Needed: 1,200 pivot pins a year for the lift linkage of an indoor pallet truck.

The pin joins a fork-ended link to an eye. The link's two plates are 12.7 mm thick, 49.4 mm over their outer faces, and have reamed Ø20 holes. The eye between them holds a dry-running bush, 20 mm bore and 15 mm wide, in the middle.

- Load: 6 kN across the pin, while the link swings 40° to and fro.
- The pin must turn in the bush only. A Ø4 peg stands 2.5 mm proud of one plate, 14.5 mm from the pin's axis.
- It goes in from the peg's side and must come out again for service.
- At the far end a shim ring, 20 x 28 mm and nominally 2 mm thick, takes up the width of the weldment. Leave 0.3 mm of end play.

The bush wants a hard, smooth partner, so I turn the pin from 16MnCr5, case-harden it and grind the shank to 19.96 mm, which gives 0.04 mm of play.

With 3 kN from each plate, 18.35 mm from the middle, and the bush's load spread over 15 mm, the bending moment is 3,000 x (18.35 - 3.75) = 44 N m. That makes 56 MPa, so Ø20 is ample.

A head of Ø28 x 2.5 stops the pin at the peg's side. A notch of 5.5 mm in its rim stands round the peg and keeps the pin from turning. Under the head the shank drops to Ø19 for 2 mm, so the grinding wheel can run out.

From head to groove is 51.7 mm: 49.4 for the plates, 2 for the shim and 0.3 of play. The groove is 1.3 wide and Ø19, for a standard circlip, which comes off with pliers. Behind it 2.3 mm of shank with a chamfer leads the pin in.

The part in FreeCAD (millimetres):

```python
"""Link pin."""

import math
import FreeCAD as App
import Part
from FreeCAD import Vector


def polar(radius, angle, centre=(0, 0)):
    return (centre[0] + radius * math.cos(math.radians(angle)), centre[1] + radius * math.sin(math.radians(angle)))


def bearing(a, b):
    return math.degrees(math.atan2(b[1] - a[1], b[0] - a[0]))


T13 = 12.7
T19 = 19.05
CLIP_GROOVE = {19: 18, 20: 19, 25: 23.9}
CLIP_SLOT = 1.3
LEAD = 0.5
PLAY = 0.04
TRACK = 225  # half the distance between the cheeks' middles; the upper links and the outer ribs lie in these planes
FORK_X = 190  # half the distance between the forks' middles; rocker levers, rods and arms lie about these planes
PIN_D = 20
MAIN_PIN_D = 25
HEAD_RIM = 4
HEAD_H = 2.5
SHIM_T, END_PLAY = 2, 0.3
LEVER_IN, CLEVIS = 10, 12  # half the gap between two rocker levers, and between two link plates or lugs
LEVER_OUT, RIB_IN = LEVER_IN + T13, TRACK - FORK_X - T19 / 2
RIB_OUT = RIB_IN + T19
LUG_PLAY = 0.25  # the ram's lugs are reamed loose, and a jig holds them in line to 0.2
HEADED_PINS = {  # size, play and the width of what it passes
    "Link pin": (PIN_D, PLAY, 2 * (CLEVIS + T13)),
    "Ram pin": (PIN_D, LUG_PLAY, 2 * (CLEVIS + T13)),
    "Crank pin": (PIN_D, PLAY, 2 * LEVER_OUT),
    "Rocker pin": (PIN_D, PLAY, LEVER_OUT + RIB_OUT),
    "Main pin": (MAIN_PIN_D, PLAY, 2 * RIB_OUT),
}
PIN_GRIP = {name: width + SHIM_T + END_PLAY for name, (_, _, width) in HEADED_PINS.items()}
NOTCH_D = 5.5
KEEPER_R = {d: d / 2 + HEAD_RIM + 0.5 for d in (PIN_D, MAIN_PIN_D)}


def pin_section(name):
    """From the head's underside: a relief for the grinding wheel, the shank and the circlip's groove."""
    (d, play, _), grip = HEADED_PINS[name], PIN_GRIP[name]
    head, shank, groove, end = d / 2 + HEAD_RIM, (d - play) / 2, CLIP_GROOVE[d] / 2, grip + CLIP_SLOT + 2.3
    return [(0, -HEAD_H), (head, -HEAD_H, LEAD), (head, 0), (groove, 0), (groove, 2), (shank, 2), (shank, grip), (groove, grip), (groove, grip + CLIP_SLOT), (shank, grip + CLIP_SLOT), (shank, end, LEAD), (0, end)]


def chamfered(points):
    """The corners (r, z) or (r, z, chamfer) of a turned section as plain points."""
    plain = []
    for before, point, after in zip(points[-1:] + points, points, points[1:] + points[:1]):
        plain += [polar(point[2], bearing(point, other), point) for other in (before, after)] if len(point) > 2 else [point]
    return plain


def lathe_section(points):
    corners = [Vector(r, 0, z) for r, z in chamfered(points)]
    return Part.Face(Part.makePolygon(corners + corners[:1]))


def make_pin(name):
    pin = lathe_section(pin_section(name)).revolve(Vector(0, 0, 0), Vector(0, 0, 1), 360)
    notch = Part.makeCylinder(NOTCH_D / 2, HEAD_H, Vector(KEEPER_R[HEADED_PINS[name][0]], 0, -HEAD_H))
    return pin.cut(notch)


result = make_pin("Link pin")
Part.show(result)
```
